Crossed ties keep the long sides of a storage frame square. Each tie is a chain of pieces: an eye, this short rod, a turnbuckle, a long rod and a second eye.

- One end lies in the eye's slot, which is 16 mm wide and starts 40 mm from the centre of the eye's bolt.
- The other end meets a turnbuckle stub of 16 mm diameter, in line, and is butt welded to it with full penetration. The turnbuckle is 460 mm long over its stubs.
- The turnbuckle's middle must lie within 1.2 m of the bolt. The long rod makes up the remaining length, which differs from tie to tie.
- Tension: 6 kN. No bending.
- Indoors, dry.
- 96 a year.

Slot and stub are both 16 mm, so plain 16 mm round bar fits either without turning. Under 6 kN its 201 mm² carries 30 N/mm², which S235 takes easily and welds without trouble.

At 740 mm long it puts the turnbuckle's middle 40 + 740 + 230 = 1,010 mm from the bolt, inside the 1.2 m allowed. All short rods are alike, and only the long rods differ between ties.

Both ends are welded, one along the eye's slot and one butted to the stub. A 1 mm chamfer on each end takes off the burr, but alone is too small for the butt weld: it would leave a flat face of 14 mm diameter, which a weld from outside doesn't fuse through. So the end at the stub has a bevel from two opposite sides, each at 30° to the sawn face and 7 mm deep, which leaves a 2 mm land across the middle. The turnbuckle is bought, so its stub is ground to the same bevel in the workshop, and the two are turned into line for welding. Once one side is welded, the root is ground clean from the other before that is filled. There is no thread on the rod, because the turnbuckle brings its own.

The part in OpenSCAD (millimetres):

```openscad
// Short tie rod.

$fn = 96;

LEAD_IN = 1;
ROD_D = 16;
SHORT_ROD_L = 740;
// for the butt weld to the stub: degrees to the sawn face, and the width left across the middle
BEVEL = 30;
LAND = 2;

// A shaft along z, with a lead-in at each end.
module shaft(d, length) {
    rotate_extrude()
        polygon([
            [0, 0],
            [d / 2 - LEAD_IN, 0],
            [d / 2, LEAD_IN],
            [d / 2, length - LEAD_IN],
            [d / 2 - LEAD_IN, length],
            [0, length]
        ]);
}

difference() {
    shaft(ROD_D, SHORT_ROD_L);
    for (side = [-1, 1])  // the end at the stub; the other one lies in the eye
        translate([side * LAND / 2, 0, SHORT_ROD_L])
            rotate([0, side * BEVEL, 0])
                translate([-ROD_D, -ROD_D, 0])
                    cube([2 * ROD_D, 2 * ROD_D, ROD_D]);
}
```
